- Keeps a lift screw's two ball bearings down in their seat when the screw is pulled upward.
- Datum: screw axis, on the deck's top face.
- Bearings: 8 x 16 x 5 mm, stacked, the upper one flush with the deck. Only the outer ring may be touched. The inner ring is 10.6 mm across and turns, as does the screw's 9.4 mm collar above it.
- Deck: four M3 threads at (±12.5, ±8.5).
- Load: 250 N upward, when the lift stalls against its lower stop.
- Room: a 12 mm rubber stop stands 25 mm in front of the axis.
- Clean room, next to a greased screw. 120 a year.

The part is a flat plate with a hole, laser-cut from 2 mm stainless 304, which needs no paint or plating that could flake into the bearings.

The 14 mm bore covers the outer ring by 1 mm all round and stays 1.7 mm clear of the turning inner ring.

Thickness comes from the 250 N pull. I treat the plate as two strips, each 7 mm wide beside the bore and spanning 25 mm between screws, with half the load at mid span: 125 x 25 / 4 = 781 N mm. At 2 mm that gives 781 / (7 x 2² / 6) = 167 MPa, below the yield of about 205 MPa. At 1.5 mm it would be 298 MPa, and the plate would bend.

The outline, 36 x 28 mm, leaves 3.8 mm of metal outside the screw holes at the ends and ends 5 mm short of the rubber stop.

The model, in CadQuery:

```python
"""Retainer."""

import cadquery as cq

CLEAR = {3: 3.4, 4: 4.5, 5: 5.5, 6: 6.6}  # ISO 273 medium
RETAINER_W, RETAINER_L, RETAINER_T, RETAINER_BORE = 36, 28, 2, 14
RETAINER_SCREWS = [(x, y) for x in (-12.5, 12.5) for y in (-8.5, 8.5)]

retainer = (
    cq.Workplane("XY")
    .rect(RETAINER_W, RETAINER_L)
    .extrude(RETAINER_T)
    .edges("|Z")
    .fillet(3)
)
retainer = retainer.cut(
    cq.Workplane("XY").circle(RETAINER_BORE / 2).extrude(RETAINER_T)
).cut(
    cq.Workplane("XY")
    .pushPoints(RETAINER_SCREWS)
    .circle(CLEAR[3] / 2)
    .extrude(RETAINER_T)
)

result = retainer
```
